This coupling carries a track sprocket on a gearmotor's shaft and turns it in both directions without play. Measured from the gearbox face, the boss ends at 6 mm and the 6 mm shaft at 21, with a flat over its last 12 mm lying 2.5 mm from the axis; the sprocket's inner disc lies from 23.5 to 25.5 and has a hexagonal hole 11.92 mm across flats, and its outer disc starts at 42.5, is 2 mm thick and has a 3.4 mm centre hole. Torque peaks at 0.88 N m and the track pulls sideways with up to 65 N, 34 mm from the face, on dry indoor floors. We use 2,000 a year.

The disc's hexagon suggests the stock: 12 mm hexagon bar in 6061-T6, whose flats need no machining. At its full 12 mm it is 0.08 mm larger than the hole, so pressing it in removes all play. But drawn bar is commonly sold to h11 and may measure only 11.89 mm, which would sit 0.03 mm loose. Each bar must therefore be measured across its flats before sawing, and only those of 11.96 mm or more used, which keeps at least 0.04 mm of grip. Chamfered corners lead it in.

The bar is sawn, cross-drilled and tapped in a jig, then turned at both ends. The length is 31 mm and the shaft bore 9.5 deep. With the shaft's end on the bore's floor, the hub runs from 11.5 to 42.5 mm, so its far end meets the outer disc without any measuring. It clears the gearbox boss by 5.5 mm.

Two M3 set screws, 3 and 7.3 mm from the inner end, both land on the shaft's flat. The wall there is 3 mm, six turns of thread. The far end is tapped M3, 7 mm deep, for a screw that holds the outer disc.

The model, in build123d:

```python
"""Sprocket hub. Hexagon coupling for a 6 mm D shaft. The origin is at its inner end."""

from math import radians, sqrt, tan
from build123d import *

PLATE = 2
PITCH_OF = {2.5: 0.45, 3: 0.5, 4: 0.7, 6: 1, 8: 1}
TRACK_X = 102
DISC_GAP = 17
HUB_AF, HUB_L, HUB_BORE, HUB_TAP, HUB_TAP_DRILL = 12, 31, 6, 7, 10
HUB_LEAD = (1.3, 0.4)
SET_SCREWS_AT = (3, 7.3)  # from the hub's inner end; these, and the screw in the far end, are set with threadlocker
SHAFT_L = 21
HULL_W = 140
WALL_X = HULL_W / 2
CUT = Mode.SUBTRACT


def outline(points, radius=0.0, sharp=()):
    """A face from its corners, rounded except for those whose numbers are in sharp."""
    face = Face(Wire.make_polygon(points))
    face = face if face.normal_at().Z > 0 else Face(Wire.make_polygon(points[::-1]))
    keep = [Vector(*points[k]) for k in sharp]
    corners = [v for v in face.vertices() if all((Vector(v) - p).length > 1e-6 for p in keep)]
    return face.fillet_2d(radius, corners) if radius else face


def drill_point(d):
    return d / 2 / tan(radians(59))


HUB_SEAT = WALL_X - PLATE + SHAFT_L - (TRACK_X + DISC_GAP / 2 - HUB_L)  # with the shaft's end on the bore's floor, the teeth run in the middle of the track's windows

tap_drill, corner, (lead, mouth) = 3 - PITCH_OF[3], HUB_AF / sqrt(3), HUB_LEAD
with BuildPart() as hub:
    with BuildSketch():
        RegularPolygon(HUB_AF / 2, 6, major_radius=False)
    extrude(amount=HUB_L)
    with BuildSketch(Plane.XZ):
        add(outline([(0, 0), (HUB_BORE / 2 + mouth, 0), (HUB_BORE / 2, mouth), (HUB_BORE / 2, HUB_SEAT), (0, HUB_SEAT)]))
        add(outline([(r, HUB_L - z) for r, z in ((0, 0), (1.5 + mouth, 0), (1.5, mouth), (1.5, HUB_TAP), (tap_drill / 2, HUB_TAP), (tap_drill / 2, HUB_TAP_DRILL), (0, HUB_TAP_DRILL + drill_point(tap_drill)))]))
        for z, way in ((0, 1), (HUB_L, -1)):  # lead-in chamfers
            add(outline([(corner - lead, z), (corner + lead, z), (corner + lead, z + 2 * lead * way)]))
    revolve(axis=Axis.Z, mode=CUT)
    with BuildSketch(Plane.XZ):
        with Locations(*[(0, z) for z in SET_SCREWS_AT]):
            Circle(1.5)  # tapped
    extrude(amount=-HUB_AF / 2, mode=CUT)

result = hub.part
```
